The legs of a free-standing robot must not slide when the arm starts or stops a pan. Something has to grip between each steel foot and the plywood board under it.

- The foot is a flat plate, 60 mm square with corners of 8 mm radius.
- The gap between foot and board may be 2 to 5 mm.
- One foot can carry up to 12 kN.
- Friction of 0.6 is assumed in the rig's stability sums, and must be proved.
- The part stays on the foot when the board is taken away.
- Studio floors bring dust and drops of oil.

Yearly need: 160.

Grip and some resistance to oil point to NBR rubber. Sheet cut by laser needs no mould, and its flat back can be glued to the steel.

The sole takes the foot's full outline, 60 mm square with 8 mm corners, so the edge has no lip to catch when the board is drawn out. Its area is about 3,545 mm², which puts the pressure at 12,000 / 3,545 = 3.4 MPa.

I keep it 3 mm thick. The loaded area is then five times the free edge area, 60 / (4 x 3), so the rubber bulges little and the rig doesn't rock on it. The face is plain. The friction of 0.6 remains to be tested on a dusty board, and on one with drops of oil, which lower rubber's grip more.

CAD program (OpenSCAD, mm):

```openscad
// Foot sole.

$fn = 96;

FOOT_PAD = [60, 6.35];
SOLE_T = 3;  // rubber under each board and each foot, which holds the torque of the arm's pan by friction

length = FOOT_PAD[0];
width = FOOT_PAD[0];
thickness = SOLE_T;
corner = 8;

module rounded(size, radius) {
    offset(r = radius)
        offset(delta = -radius)
            square(size, center = true);
}

linear_extrude(thickness)
    rounded([length, width], corner);
```
